This cylinder is the side wall of a top-loading autoclave's chamber, joining a dished bottom and a rim flange, both of 454 mm bore and 733 mm apart, and holding water and saturated steam at up to 2.4 bar and 138 °C. Heights are from its lower edge and angles run anticlockwise from the right, seen from above, with the front at 270°: radial sockets of 22 mm diameter enter at 2°/664, 349°/639, 310°/640, 230°/640, 180°/540, 4°/145, 355°/145, 110°/104 and 119°/72 mm, of 32 mm at 138°/670 and 54°/660 mm, and of 60 mm at 90°/38 mm. Inside, three load-plate rests 15 mm wide stand at 12°, 132° and 252° between 100 and 195 mm; outside, four legs 50 mm wide at 25°, 155°, 205° and 335° reach up to 60 mm and carry the vessel, about 115 kg when loaded; 300 a year.

Hot water, steam and spilt media call for 316L. The shell is cut from 3 mm sheet, rolled to 454 mm inside and closed by one lengthwise weld. Steam at 2.4 bar stretches the plain wall with only 0.24 × 228.5 / 3 = 18 MPa. The wall bends more beside the stiff flange; I estimate up to 85 MPa there, still to be tested, against a hot yield of about 155 MPa.

The seam lies at the front, 270°, where nothing else is welded. The nearest plate rest is about 64 mm away along the wall and the nearest socket about 148 mm, so no opening cuts the seam.

The twelve openings are milled after rolling, so they come out round and square to the wall. Each is 0.2 mm wider than its socket, which slips in and is welded. The shell is electropolished after welding, so that residues wipe off.

The model, in FreeCAD:

```python
"""Shell. Heights here are from the floor under the autoclave; the shell's lower edge lies at z = 260."""

from math import cos, degrees, radians, sin

import FreeCAD as App
import Part
from FreeCAD import Vector

G14, G12, G112 = (13.157, 1.337, 11.8), (20.955, 1.814, 19.1), (47.803, 2.309, 45.25)
BORE, WALL = 454, 3  # wall
R_IN, R_OUT = BORE / 2, BORE / 2 + WALL
RIM_Z = 1033
FLANGE_H = 40
SHELL_LOW, SHELL_TOP = 260, RIM_Z - FLANGE_H
SEAM_AT, SEAM_GAP = 270, 0.2  # the welded seam lies at the front
PORT_R, BOSS_PLAY = 257, 0.2
SMALL_BOSS, VENT_BOSS, RELIEF_BOSS = (22, 33, G14, 14), (32, 36, G12, 16), (32, 54, G12, 16)
HEATER_BOSS = (60, 34, G112, 34)
PORTS = {
    "relief": (138, 930, RELIEF_BOSS), "vent": (54, 920, VENT_BOSS),
    "transmitter": (2, 924, SMALL_BOSS), "load probe": (349, 899, SMALL_BOSS), "gauge": (180, 800, SMALL_BOSS),
    "low water": (119, 332, SMALL_BOSS), "full water": (110, 364, SMALL_BOSS),
    "control": (4, 405, SMALL_BOSS), "record": (355, 405, SMALL_BOSS),
    "switch": (310, 900, SMALL_BOSS), "vacuum": (230, 900, SMALL_BOSS), "heater": (90, 298, HEATER_BOSS),
}


def polar(r, angle):
    return r * cos(radians(angle)), r * sin(radians(angle))


def wrap(inner, t, low, top, seam_at, gap):
    """A rolled sheet."""
    half = degrees(gap / 2 / R_OUT)
    corners = [(inner, low), (inner, top), (inner + t, top), (inner + t, low), (inner, low)]
    points = [Vector(*polar(r, seam_at + half), z) for r, z in corners]
    section = Part.Face(Part.makePolygon(points))
    return section.revolve(Vector(0, 0, 0), Vector(0, 0, 1), 360 - 2 * half)


shell = wrap(R_IN, WALL, SHELL_LOW, SHELL_TOP, SEAM_AT, SEAM_GAP)
for angle, z, sizes in PORTS.values():
    seat = Vector(*polar(PORT_R, angle), z)
    inward = Vector(*polar(-1, angle), 0)
    shell = shell.cut(Part.makeCylinder((sizes[0] + BOSS_PLAY) / 2, 50, seat, inward))

result = shell
Part.show(result)
```
